- Joins a syringe's plunger to the upper arm of a water-driven teaching arm, and swings as the arm rises. The datum is the pivot axis.
- Arm plates: inner faces 21.2 mm each side of the middle, 3 mm thick, with 8.2 mm holes.
- In each hole turns a sleeve 7.9 mm across and 6 mm long, held by an M6 x 16 screw. The plate needs 0.3 mm of play inside and 0.8 mm under the head.
- Plunger: thumb disc 17.8 mm across and 1.3 mm thick. The cross-ribbed neck behind it is 6.4 mm wide when its ribs stand at 45°.
- The disc's end face sits 10 mm from the axis, on the barrel's side, to keep the piston within its stroke.
- Loads: 25 N of push, 17 N of pull.
- The plunger must go in and out by hand, without tools, and not fall out.
- Yearly need: 150.

The plunger slides in from one flat side. The disc drops into a pocket 1.5 mm wide, and its neck into a slot of 7 mm. The disc lies ahead of the main block, so a snout 4 mm long and 27 mm wide closes round it. That leaves a wall of 1.9 mm to take the pull.

Two slit arms beside the pocket keep the disc in. They are 1.6 mm thick, and their barbs overlap the rim by 0.3 mm. The barb is 11.1 mm from the root, so the strain is 1.5 × 1.6 × 0.3 / 11.1² = 0.6 %, which PETG stands again and again. The slits are 0.5 mm wide, and their walls stop the arms from bending too far.

The ends stand 20.9 mm from the middle, for the 0.3 mm of play. Seats 1.9 mm deep leave 4.1 mm of sleeve outside: play, plate and the 0.8 mm under the head.

It is printed solid on a flat side, so the pocket needs no support, and the M6 threads are tapped.

CAD program (CadQuery, mm):

```python
"""Shoulder crosshead."""

import cadquery as cq

SCREW_SHORT = 16
TAP_DRILL, TAP_EXTRA = 5, 1.5   # the tap goes that far past the screw's tip, and the drill past the tap
PLATE_T = 3
OUTER_Y = 25.2                  # inner faces of column and forearm plates
END_PLAY = 0.3                  # between a block that swings and each plate, whatever the sheet's thickness
HEAD_PLAY = 0.8                 # outside the plate, under the screw's head
SLEEVE_L = 6
SEAT_D = 8.1
RUN_PLAY = 0.3                  # on the diameter of what turns
DRAG_T = 1
UPPER_Y = OUTER_Y - DRAG_T - PLATE_T        # inner faces of the upper-arm plates
NARROW_Y = UPPER_Y - END_PLAY               # ends of what swings between the upper-arm plates
RAM_HEAD = END_PLAY + PLATE_T + HEAD_PLAY   # from such an end to its screw's head
THUMB_D, THUMB_T = 17.8, 1.3
ARM_T, ARM_Y = 10.4, 22.7
CROSSHEAD_FRONT, CROSSHEAD_BACK = 9.3, 5.5
CROSSHEAD_BELLY, CROSSHEAD_BELLY_W = 12.3, 24
LIFT_SEAT = -10
SNOUT_L, SNOUT_W, SNOUT_X, SNOUT_CHAMFER = 4, 27, -11, 2.5  # houses the plunger's thumb disc
MOUTH_W = 19
NECK_SLOT_W = 7
SLOT_PLAY = 0.2
BARB, BARB_RAMP, CATCH_GAP, CATCH_TIP = 0.3, 1.6, 0.5, 5.2
LIFT_CATCH = (1.6, -8.5, 2.6, -1.3, 4.7)    # on the disc's rim
RAM_SEAT = SLEEVE_L - RAM_HEAD
RAM_TAP = SCREW_SHORT - RAM_HEAD + TAP_EXTRA


def tapped(plane, depth, seat):
    """The core hole of an M6 thread, as it is printed for the tap, behind a sleeve's seat."""
    core = cq.Workplane(plane).circle(TAP_DRILL / 2).extrude(-depth - TAP_EXTRA)
    return core.union(cq.Workplane(plane).circle(SEAT_D / 2).extrude(-seat))


def thumb_pocket(plane, top, wall, floor):
    """Room for a thumb disc and the plunger's neck. The disc's back is at the plane's origin, the neck leaves
    through the wall toward -z in a slot down to floor, and both go in from +x, where the block ends at top."""
    half = (THUMB_D + RUN_PLAY) / 2
    pocket = (
        cq.Workplane(plane)
        .workplane(offset=SLOT_PLAY / 2)
        .polyline([(-half, -half), (0, -half), (top, -MOUTH_W / 2), (top, MOUTH_W / 2), (0, half), (-half, half)])
        .close()
        .extrude(-THUMB_T - SLOT_PLAY)
    )
    neck = cq.Workplane(plane).center((floor + top) / 2, 0).rect(top - floor, NECK_SLOT_W).extrude(-wall)
    return pocket.union(neck)


def catch(plane, half, play, thick, root, barb, z0, z1):
    """In a thumb pocket's frame: the room to cut, and the two barbed arms that then stand in it, beside something of that half width."""
    face, nose = half + play, half - BARB
    room = (
        cq.Workplane(plane)
        .workplane(offset=z0 - CATCH_GAP)
        .moveTo(root, nose - CATCH_GAP)
        .rect(CATCH_TIP + CATCH_GAP - root, face + thick - nose + 2 * CATCH_GAP, centered=False)
        .extrude(z1 - z0 + 2 * CATCH_GAP)
        .mirror("XZ", union=True)
    )
    arms = (
        cq.Workplane(plane)
        .workplane(offset=z0)
        .polyline([(root, face), (barb - BARB_RAMP, face), (barb, nose), (CATCH_TIP, face), (CATCH_TIP, face + thick), (root, face + thick)])
        .close()
        .extrude(z1 - z0)
        .mirror("XZ", union=True)
    )
    return room, arms


half = NARROW_Y
seat = LIFT_SEAT
grips = (THUMB_D / 2, RUN_PLAY / 2, *LIFT_CATCH)
snout = SNOUT_L

x, y = ARM_T / 2, CROSSHEAD_BELLY_W / 2
disc = cq.Plane((0, 0, seat), (1, 0, 0), (0, 0, 1))
room, arms = catch(disc, *grips)

block = (
    cq.Workplane("XY")
    .workplane(offset=-CROSSHEAD_FRONT)
    .polyline([(x, -ARM_Y), (x, ARM_Y), (-x, ARM_Y), (-CROSSHEAD_BELLY, y), (-CROSSHEAD_BELLY, -y), (-x, -ARM_Y)])
    .close()
    .extrude(CROSSHEAD_FRONT + CROSSHEAD_BACK)
    .intersect(cq.Workplane("XY").box(4 * CROSSHEAD_BELLY, 2 * half, 4 * CROSSHEAD_FRONT))
)
front = (
    cq.Workplane("XY")
    .workplane(offset=-CROSSHEAD_FRONT)
    .center((SNOUT_X + x) / 2, 0)
    .rect(x - SNOUT_X, SNOUT_W)
    .extrude(-snout)
    .edges("|Z and <X")
    .chamfer(SNOUT_CHAMFER)
)
block = (
    block.union(front)
    .cut(thumb_pocket(disc, x, seat + CROSSHEAD_FRONT + snout, -(THUMB_D + RUN_PLAY) / 2))
    .cut(room)
    .union(arms)
)
for s in (1, -1):
    mouth = cq.Plane((0, s * half, 0), (1, 0, 0), (0, s, 0))
    block = block.cut(tapped(mouth, RAM_TAP, RAM_SEAT))

result = block
```
